Each of the four legs of a pump's guard cage needs a plate that ties it to the tank's lid. Datum: the leg's axis, with x and y pointing outward from the lid.

- The leg is 18 mm steel tube, standing on the plate and welded to it.
- The lid's edges lie at x = −2 and y = −1.5 mm, so the leg's axis lies just off its corner.
- Two M6 lid screws, 20 mm long, go down at (−12, −32) and (−32, −12). Lid and gasket take 6.8 mm of them, and the tank's thread needs 8.
- A 3 mm gusset stands on the plate along the inward diagonal, out to 26 mm from the axis.

When the filled pump is lifted unevenly, two legs may carry it all: 200 N up on each. The corners are mirror images of one another. That makes 2,000 plates a year, outdoors.

The leg's axis lies outside the lid, so the plate works as a short cantilever from two screws. Their line is 31 mm from the leg's axis: 200 N × 31 mm = 6.2 Nm. Across the two holes about 36 mm of width remains, and at 5 mm thickness the stress is about 40 MPa, low for mild steel S235. The screws would allow 5.2 mm, so 5 mm plate is also the thickest stock that fits.

The outline is a triangle that takes in both screws, with a rounded lobe of 12 mm radius under the leg. That leaves a 3 mm ledge round the tube for the weld. The shape is symmetrical about the diagonal, so one plate fits all four corners.

The screw holes are 7 mm, to take up some weld distortion in the cage. A 5 mm hole on the leg's axis vents the tube during welding. The plate is laser cut, tumbled, and powder coated with the cage.

CAD program (OpenSCAD, mm):

```openscad
// Corner plate.

$fn = 96;

PLATE_T = 5;
LOBE_R = 12;
SCREW_IN = 12;
SCREW_ALONG = 32;
PLATE_EDGE = 4;
PLATE_REACH = 57;

eps = 0.01;

// Triangle with its two sharp corners rounded
module plate() {
    r = SCREW_IN - PLATE_EDGE;
    along = PLATE_REACH - r / tan(22.5);

    hull() {
        polygon([
            [-PLATE_EDGE, -PLATE_EDGE],
            [-PLATE_EDGE - r, -PLATE_EDGE],
            [-PLATE_EDGE, -PLATE_EDGE - r]
        ]);
        translate([-along, -SCREW_IN]) circle(r = r);
        translate([-SCREW_IN, -along]) circle(r = r);
    }
}

module lobe() {
    hull() {
        circle(r = LOBE_R);
        translate([-14, -14]) circle(r = LOBE_R);
    }
}

module hole(d) {
    translate([0, 0, -eps]) cylinder(h = PLATE_T + 2 * eps, d = d);
}

difference() {
    linear_extrude(height = PLATE_T) union() {
        plate();
        lobe();
    }

    for (p = [[-SCREW_IN, -SCREW_ALONG], [-SCREW_ALONG, -SCREW_IN]])
        translate(p) hole(7);

    hole(5);  // vents the leg while it is welded
}
```
